The mains cord enters our chip taping machine through an open window in the right-hand panel. Behind the window is a small steel box that keeps fingers away from the 220 V switchgear. I need the wall that closes its rear end.

Datum: on the cabinet floor, at the middle of the cord bracket's outer face; x runs out to the panel, y to the back, z up.

- Bracket: 2 mm steel, face at x = 0, y = ±48, 240 high. Its cord glands sit at z = 42 and 92, and a tug on a cord pulls the bracket outward.
- Box roof: 1.5 mm steel, underside at z = 128, rear edge at y = 48, reaching x = 73.
- Panel: inner face at x = 73.5. It is fitted after the box and comes off for service. Its window spans y = -45 to 46 and z = 10 to 128.
- Frame post: front face at y = 48.5, from x = 53.5 outward.

The box is built on the bench and lowered in complete. It stands indoors. We need 60 a year.

This wall has to close the box's rear end, stay clear of window and post, and help the bracket to resist a tug on the cord.

It is a flat rectangle, 73 x 128 mm, laser-cut from 1.5 mm DC01 sheet. At 60 a year that needs no tooling, and mild steel welds directly to the steel bracket and roof. The box is painted after welding.

Only 2.5 mm lies between the window's edge and the post. With its outer face at y = 48, the sheet leaves 0.5 mm on each side; 3 mm sheet would not fit. That face is also flush with the edges of bracket and roof, so both seams can be reached from outside on the bench. The roof seam's bead must end at x = 50: it stands proud of the face, and from x = 53.5 outward the post leaves it only 0.5 mm.

The height fills the space from floor to roof. The 73 mm depth stops 0.5 mm short of the panel, which can therefore come off freely. When a cord pulls the bracket outward, the wall works edgewise as a gusset and bears on the floor up to 73 mm in front of it. It needs no folds or holes: the welds hold it, and the cords pass through the bracket.

The part in build123d (millimetres):

```python
"""Inlet side. x and z are the brief's; y = 0 is the wall's outer face, which lies at y = 48 from the brief's datum."""

from functools import cache
from build123d import *

CAB_W = 850
SILL_Z = 80
SKIN = 1.5
RAIL = 40
FLOOR_T = 2
FLOOR_Z = SILL_Z + RAIL + FLOOR_T
CORD_WINDOW = ((455, 546), (132, 250))
INLET_X = 775
RECESS_D = CAB_W - SKIN - INLET_X - 0.5
RECESS_H = CORD_WINDOW[1][1] - FLOOR_Z


def block(xs, ys, zs, mode=Mode.ADD):
    with Locations((min(xs), min(ys), min(zs))):
        Box(abs(xs[1] - xs[0]), abs(ys[1] - ys[0]), abs(zs[1] - zs[0]), align=Align.MIN, mode=mode)


@cache
def make_inlet_side():
    with BuildPart() as side:
        block((0, RECESS_D), (-SKIN, 0), (0, RECESS_H))
    return side.part


result = make_inlet_side()
```
